For a sewer robot we need side rollers that run along the pipe's wall and keep the machine upright, 240 a year. They wear, so they should be cheap and quick to change.

Datum: the roller's axis and the middle of its length. It turns on a fixed bronze sleeve, 12 mm outside and 28 mm long, between two flat faces 28 mm apart. The rail's web stands beside it, with its inner face 12 mm and its outer face 15 mm from the axis. A window in the web, 53 mm long and 18 mm high, is centred on the roller. The roller must stand at least 8 mm out of the web, and no more than 12.

The wall presses with up to 700 N while the machine drives at 15 m/min. There is grit and sewage, and no one will grease it.

No grease, grit and regular replacement point to a plastic that slides on bronze by itself. I take acetal and turn the roller from rod in one piece, without a separate bearing.

The rim is 50 mm across and stands 10 mm out of the web. It is 14 mm wide, so it has 2 mm on each side in the window, and its edges have a 2 mm radius to ride over joints in the pipe.

Beside the rim the hub drops to 18 mm, which clears the web's inner face by 3 mm. It runs on to 27.2 mm overall, with 0.4 mm to each flat face. This long hub keeps the roller square and spreads the load: 700 N on 12 x 26 mm is 2.2 MPa. At 15 m/min the bore slides at only 0.06 m/s. The bore is 12.15 mm, loose enough for swelling and fine dirt.

The model, in CadQuery:

```python
"""Guide roller."""

import cadquery as cq

CH = 0.5                       # lead-in chamfer
RAIL_H = 40
SHEET_T = 3
ROLLER_D = 50

hub = RAIL_H / 2 - 2 * SHEET_T - 0.4
roller = (
    cq.Workplane("XY")
    .circle(ROLLER_D / 2)
    .extrude(7, both=True)
    .edges("%CIRCLE")
    .fillet(2)
    .union(cq.Workplane("XY").circle(18 / 2).extrude(hub, both=True))
    .faces(">Z")
    .workplane(origin=(0, 0, hub))
    .hole(12.15)
    .faces("<Z or >Z")
    .edges()
    .chamfer(CH)
)

result = roller
```
